The oil room of a rotary indexer has an opening in its floor, through which the cam is adjusted. This part closes it from below.

- Opening: 92 x 156 mm, in a flat raised seat of 136 x 200 mm with 20 mm corners. Positions count from its centre, x across.
- Ten M6 threads in the seat, 15 mm deep: x ±58 at y -55, 0 and 55; x ±38 at y ±90.
- A 1 mm nitrile gasket lies between, squeezed to 0.8 mm.
- The machine base is 7.5 mm below the seat. Nothing may touch it.
- It holds back mineral oil about 62 mm deep, in a vented room, at up to 50 °C.
- It must come off for service.
- 300 a year, for use indoors.

The tight place is underneath. Seat height less gasket leaves 7.5 - 0.8 = 6.7 mm above the base. A 6 mm plate clears it by 0.7 mm, and an 8 mm plate would stand 1.3 mm into it.

No screw head can stand proud in that gap, so the ten holes have 90° countersinks, 13.44 mm wide. They go 3.4 mm deep and leave 2.6 mm of straight hole.

The oil hardly loads the plate: 900 x 9.81 x 0.062 = 550 Pa, on 0.092 x 0.156 m, is 8 N. What the plate has to do is press the gasket between screws that stand up to 76 mm apart. Its outline follows the seat, which gives the gasket a land at least 22 mm wide all round.

The part is flat, so it is laser cut from 6061-T6 plate. The holes are drilled and countersunk in a jig, and the cover is painted.

CAD program (OpenSCAD, mm):

```openscad
// Access cover, drawn upside down: z = 0 lies on the gasket, and z points down to the machine base.

$fn = 96;

CLEAR = 6.6;  // M6
SUNK_HEAD = 13.44;
COVER = [136, 200, 6];
COVER_CORNER = 20;
COVER_SCREWS = [
    for (sx = [-1, 1], y = [-55, 0, 55]) [sx * 58, y],
    for (sx = [-1, 1], sy = [-1, 1]) [sx * 38, sy * 90]
];

eps = 0.01;

module rounded_rectangle(width, height, radius) {
    offset(r = radius)
        square([width - 2 * radius, height - 2 * radius], center = true);
}

// Through hole with a 90 degree countersink, its head flush with z = thickness
module countersunk_hole(d, head, thickness) {
    translate([0, 0, -eps])
        cylinder(h = thickness + 2 * eps, d = d);
    translate([0, 0, thickness - head / 2])
        cylinder(h = head / 2 + eps, r1 = 0, r2 = head / 2 + eps);
}

module cover() {
    difference() {
        linear_extrude(height = COVER[2])
            rounded_rectangle(COVER[0], COVER[1], COVER_CORNER);
        for (p = COVER_SCREWS)
            translate(p)
                countersunk_hole(CLEAR, SUNK_HEAD, COVER[2]);
    }
}

cover();
```
